One small part for four places: it holds the stack on the end of each driven shaft and each idle axle of a tugger. 800 a year, indoors.

- All shafts are 20 mm and end 1 mm inside the part that is to be clamped. An M8 button-head screw, 16 mm long with a head 14 mm across and 4.4 mm high, goes into the shaft's end.
- On the driven shafts it bears on a hub whose bore has a keyway reaching 12.8 mm from the axis.
- There it works inside a dust cap, in a pocket 39.9 mm across and 9 mm deep from the hub's face, screw head included.
- On the idle axles it bears on a bracket round a plain 20 mm bore.
- Side force from a wheel: up to 400 N.

A plain round washer does all four jobs, so the fitters stock a single part. The dust cap sets its thickness: 9 mm of depth less a 4.4 mm screw head leaves 4.6 mm, and I use 4 mm plate.

The diameter is 30 mm. That reaches 2.2 mm past the bottom of the hub's keyway, so the disc has a full ring to sit on, and it still drops easily into the 39.9 mm pocket. The hole is 9 mm, the normal clearance for M8. The screw keeps 16 - 4 - 1 = 11 mm in the shaft, more than its own diameter.

It is laser-cut from S235; 400 N of side force is little for 4 mm of steel. Tumbling takes off the burrs, so that either face can bear, and zinc plating keeps it from rusting on.

The model, in build123d:

```python
"""Retainer."""

from build123d import *

RETAINER_D, RETAINER_T = 30, 4
CLEAR_HOLE = {3: 3.4, 4: 4.5, 5: 5.5, 6: 6.6, 8: 9}  # ISO 273
UP = (0, 0, 1)
STANDS, HANGS = (Align.CENTER, Align.CENTER, Align.MIN), (Align.CENTER, Align.CENTER, Align.MAX)


def face_at(way, at):
    """The face that looks toward way at that coordinate. Spots on it are (x, y), (y, z) or (x, z)."""
    axis = [abs(v) for v in way].index(1)
    return lambda spot: Location(Plane(spot[:axis] + (at,) + spot[axis:], z_dir=way))


def holes(face, spots, d, depth):
    with Locations(*map(face, spots)):
        Cylinder(d / 2, depth, align=HANGS, mode=Mode.SUBTRACT)


def cut_through(spots, d, t):
    """Holes through a plate that lies on z = 0."""
    holes(face_at(UP, t), spots, d, t)


with BuildPart() as part:
    Cylinder(RETAINER_D / 2, RETAINER_T, align=STANDS)
    cut_through([(0, 0)], CLEAR_HOLE[8], RETAINER_T)

result = part.part
```
